A ball bearing, 55 x 120 x 29 mm, has to keep its fit in an aluminium end shield that may run 80 °C above room temperature. Your part goes between the two.

Measured rearward from the motor's mounting face, the shield's bore is 127 to 127.04 mm from 12 to 42 mm, and ends in a flat face 148 mm across. Six M5 threads on a 138 mm circle open in that face. The bearing's outer ring lies from 16 to 45 mm. A retainer presses on it from behind, under screws that pass through your part into the shield. The bearing's turning ring and seals lie within 99.6 mm diameter and must stay free.

The radial load is 4.4 kN, fixed in direction, with the shaft at 2000 rpm. The shaft must stay centred in the shield. Yearly need: 400.

Steel grows with the bearing, and aluminium does not: over 120 mm and 80 degrees, a seat in the shield itself would open by about 0.09 mm. I turn this sleeve from S355 hollow bar, so the bearing's fit hardly changes.

The bore is 120 to 120.035 mm. The outside is 126.975 to 127 mm, held to 0.02 mm in position, which centres the shaft when cold. The wall between them is 3.5 mm. Hot, the shield's bore lets go of the sleeve, so a 5 mm flange, 148 mm across, lies under the retainer's six screws and holds by friction.

At the front a 3 mm lip with a 104 mm opening stops the outer ring and stays clear of the turning one. The lip ends 1 mm short of the shield's floor, so the flange always seats first. The rear end stands 2 mm past the bearing and leaves a recess to centre the retainer. Oil keeps rust off.

CAD program (CadQuery, mm):

```python
"""Front bearing sleeve."""

import cadquery as cq

BREAK = 0.5  # edge chamfer, and lead-in on the bore and the outside
CLEAR = {3: 3.4, 5: 5.5, 6: 6.6, 8: 9.0, 10: 11.0}
FRONT_HUB_END = 42
RELIEF_D = 104
FRONT_BEARING_AT = 16
FRONT_BORE = 120.01
FRONT_SLEEVE_D = 126.99
FRONT_SLEEVE_AT, FRONT_SLEEVE_END = 13, 47
RETAINER_D = 148
RETAINER_PCD = 138
RETAINER_SCREWS = 6

FRONT_SLEEVE = [
    (RELIEF_D / 2, FRONT_SLEEVE_AT), (FRONT_SLEEVE_D / 2, FRONT_SLEEVE_AT), (FRONT_SLEEVE_D / 2, FRONT_HUB_END), (RETAINER_D / 2, FRONT_HUB_END),
    (RETAINER_D / 2, FRONT_SLEEVE_END), (FRONT_BORE / 2, FRONT_SLEEVE_END), (FRONT_BORE / 2, FRONT_BEARING_AT), (RELIEF_D / 2, FRONT_BEARING_AT),
]

sleeve = cq.Workplane("XZ").polyline(FRONT_SLEEVE).close().revolve(360, (0, 0), (0, 1))
sleeve = sleeve.edges("%CIRCLE").edges(cq.selectors.RadiusNthSelector(0)).edges(">Z").chamfer(BREAK)
sleeve = sleeve.faces("<Z").edges(cq.selectors.RadiusNthSelector(-1)).chamfer(BREAK)
sleeve = sleeve.faces(">Z").edges().chamfer(BREAK)

result = (
    sleeve.faces(">Z").workplane(origin=(0, 0, 0))
    .polarArray(RETAINER_PCD / 2, 0, 360, RETAINER_SCREWS)
    .hole(CLEAR[5])
)
```
